Two grinding drives stand on hinged wings, and a screw at the end of each wing sets its tilt. This part is the fixed bridge in which those screws turn. Take the midpoint between the drives as datum, with z = 0 at the part's underside.

- Adjusting screws: M4, vertical, at (28.5, ±44), threaded into this part.
- Stops: an M3 dog-point screw meets each adjusting screw from the -x side, 4.5 mm up.
- Support: a block 18 mm wide, reaching forward to x = 22.5. M6 screws come up from it at x = 16.5 and 5, and 4 mm dowels stand 3.5 mm up at (-4.5, -5) and (10.75, 5).
- Drives: 40 mm across, at (0, ±30), tilting 1.5 degrees.

Each adjusting screw carries 14 N in grinding and 115 N if a descent is blocked. In grinding its seat should yield no more than 0.02 mm. Build 500 a year.

Any give here moves a wheel, so stiffness sets the section. The shape is a T: a stem 18 mm wide on the block, and a bar 100 mm long and 12.5 mm wide in front of the drives.

At 9 mm thick, each half is a cantilever of 35 mm from the stem. Under 115 N it bends about 0.01 mm and sees 115 × 35 / 169 mm³ = 24 MPa. The thickness also gives the M4 threads length on both sides of the stop screw, which enters at mid-height from the inner face.

C45 suits threads that are turned under load at every setting. The outline is laser-cut, then one milling set-up faces the blank, taps the M6 and M4 holes and reams the dowel holes, so the screws stand true to the dowels. The holes for the stops are made in a jig. The inner corners have 3.5 mm radii.

CAD program (CadQuery, mm):

```python
"""Cross bar."""

import cadquery as cq

PLATE_L = 100
PLATE_FRONT = 22.5
EAR = 12
EAR_BREAK = 1
ADJUST_X, ADJUST_Y = PLATE_FRONT + EAR / 2, (PLATE_L - EAR) / 2
FRONT_SCREW_X = 16.5
MIDDLE_SCREW_X = 5
DOWEL_D = 4
DOWEL_SLIP = 0.03
STACK_DOWELS = [(-4.5, -5), (10.75, 5)]
BLOCK_W = 18
BAR_W, BAR_T, BAR_CORNER, BAR_BREAK = 12.5, 9, 2, 0.5
STEM_BACK, STEM_ROOT = -10, 3.5


def mirrored(half):
    """The corners on the side of -y, followed by their images."""
    return [*half, *[(x, -y, *rest) for x, y, *rest in reversed(half)]]


BAR_OUTLINE = mirrored([
    (STEM_BACK, -BLOCK_W / 2, BAR_CORNER), (PLATE_FRONT, -BLOCK_W / 2, STEM_ROOT), (PLATE_FRONT, -PLATE_L / 2, EAR_BREAK),
    (PLATE_FRONT + BAR_W - BAR_CORNER, -PLATE_L / 2), (PLATE_FRONT + BAR_W, BAR_CORNER - PLATE_L / 2)])
STACK_SCREWS = [(x, 0) for x in (FRONT_SCREW_X, MIDDLE_SCREW_X)]
ADJUSTERS = [(ADJUST_X, -ADJUST_Y), (ADJUST_X, ADJUST_Y)]

bar = cq.Workplane("XY").polyline([c[:2] for c in BAR_OUTLINE]).close().extrude(BAR_T)
for x, y, radius in (c for c in BAR_OUTLINE if len(c) == 3):
    bar = bar.edges(cq.selectors.NearestToPointSelector((x, y, BAR_T / 2))).fillet(radius)

bar = (
    bar.faces(">Z").edges().chamfer(BAR_BREAK)
    .faces(">Z").workplane(origin=(0, 0, BAR_T))
    .pushPoints(STACK_SCREWS).hole(6)
    .pushPoints(ADJUSTERS).hole(4)
    .pushPoints(STACK_DOWELS).hole(DOWEL_D + DOWEL_SLIP)
)

# for the tilt stops
stops = (
    cq.Workplane("YZ", origin=(PLATE_FRONT, 0, BAR_T / 2))
    .pushPoints([(y, 0) for _, y in ADJUSTERS])
    .circle(3 / 2)
    .extrude(ADJUST_X - PLATE_FRONT)
)

result = bar.cut(stops)
```
